- Carries a toy robot's arm in the body, lets a child swing it, and holds it in steps. The same piece must fit left and right.
- Datum: on the shoulder's axis at the body's outer face, z outward.
- Body: plastic bore of 16.35 mm from z = 0 to −9, open behind. It is split, so the hub is laid in from the side. Room inside to z = −22.
- Range: 20° back and 110° forward from hanging. Fixed stops lie between z = −13 and −9, from 11 mm radius outward: one face straight up, one straight ahead.
- A 5 mm ball at z = −18 presses from the front toward the axis with 9.5 N. Its centre rests 11.6 mm out.
- Arm: starts at z = 0.5, with a slot 13 mm high and 6 mm fore and aft, 15 mm deep. A 2.9 mm screw crosses it fore and aft at z = 9.
- Loads: 0.053 N m to hold, 90 N outward pull.
- 100,000 a year.

Four jobs lie in a row along one axis: tongue, journal, stop and notched wheel. I mould them as one piece in acetal, which slides well in the plastic bore and under the steel ball.

The journal is 15.8 to 16.0 mm across, with draft, and turns freely in 16.35 mm. Behind it a lug of 14.5 mm radius bears on the bore's inner face and takes the outward pull. The lug spans 70° to each side of straight back. That leaves 20° to the upper stop and 110° to the front one, and being symmetrical it suits both arms.

The wheel has 12 notches, so the arm rests every 30°. A notch's edge meets the ball at about 49°, which holds 9.5 × tan 49° × 11.6 mm = 0.13 N m before friction.

The tongue is 14 mm long and 12.6 by 5.6 mm at its tip, with a 3.2 mm cross hole. A 12 mm core and a slot keep the walls of journal and tongue near 2 mm.

The model, in build123d:

```python
"""Shoulder hub. Journal, stop lug and notched wheel of a shoulder; its tongue is screwed into the arm"""

import math
from collections import namedtuple
from build123d import *

RIB_DRAFT = 0.7  # of bosses, ribs and bores
LEAN = math.tan(math.radians(RIB_DRAFT))
Screw = namedtuple("Screw", "d head high pilot clear boss well sleeve")
BIG = Screw(2.9, 5.5, 2.4, 2.3, 3.2, 6, 6.4, 9)  # thread-forming pan heads
Z = Vector(0, 0, 1)
SHOULDER_RANGE = (-110, 20)
JOURNAL_D, SADDLE, TONGUE, TONGUE_SCREW = 16, -9, (13, 6, 14), 9
STAR_R = 10.2
STAR_W = 7.5
NOTCHES = 12
STOP_R = 14.5
STOP_W = 4
DETENT_SEAT = 11.6
DETENT_BALL = 5


def rod(d, z0, z1, x=0, y=0):
    return Solid.make_cylinder(d / 2, abs(z1 - z0), Plane((x, y, min(z0, z1))))


def post(d, z0, z1, x=0, y=0, lean=LEAN):
    """A drafted round: d across at z0, and growing toward z1."""
    return Solid.make_cone(d / 2, d / 2 + lean * abs(z1 - z0), abs(z1 - z0), Plane((x, y, z0), z_dir=Z * (z1 - z0)))


def rib(x0, x1, y0, y1, z0, z1, lean=LEAN):
    """A drafted block: that size at z0, and growing toward z1."""
    (x0, x1), (y0, y1) = sorted((x0, x1)), sorted((y0, y1))
    ends = [Wire.make_polygon([(x0 - g, y0 - g, z), (x1 + g, y0 - g, z), (x1 + g, y1 + g, z), (x0 - g, y1 + g, z)]) for z, g in ((z0, 0), (z1, lean * abs(z1 - z0)))]
    return Solid.make_loft(ends, ruled=True)


wide, thick, long = TONGUE
face, lug = SADDLE - 0.25, 90 - SHOULDER_RANGE[1]
with BuildPart() as hub:
    add(post(2 * STAR_R - 0.1, face - STOP_W - STAR_W, face - STOP_W))
    with PolarLocations(DETENT_SEAT + 0.1, NOTCHES):
        add(post(DETENT_BALL + 0.08, face - STOP_W, face - STOP_W - STAR_W), mode=Mode.SUBTRACT)
    with BuildSketch(Plane.XY.offset(face)):
        with BuildLine():
            arc = CenterArc((0, 0), STOP_R, -lug, 2 * lug)
            Polyline(arc @ 0, (0, 0), arc @ 1)
        make_face()
        Circle(STAR_R + 0.3)
    extrude(amount=-STOP_W)
    add([post(JOURNAL_D - 0.2, 0.4, face), rib(-thick / 2 + 0.2, thick / 2 - 0.2, -wide / 2 + 0.2, wide / 2 - 0.2, long, 0)])
    add([post(JOURNAL_D - 4, -1.6, -22), rib(-0.8, 0.8, -4.2, 4.2, long - 1.6, -2), Plane.YZ * rod(BIG.clear, -5, 5, 0, TONGUE_SCREW)], mode=Mode.SUBTRACT)

result = hub.part
```
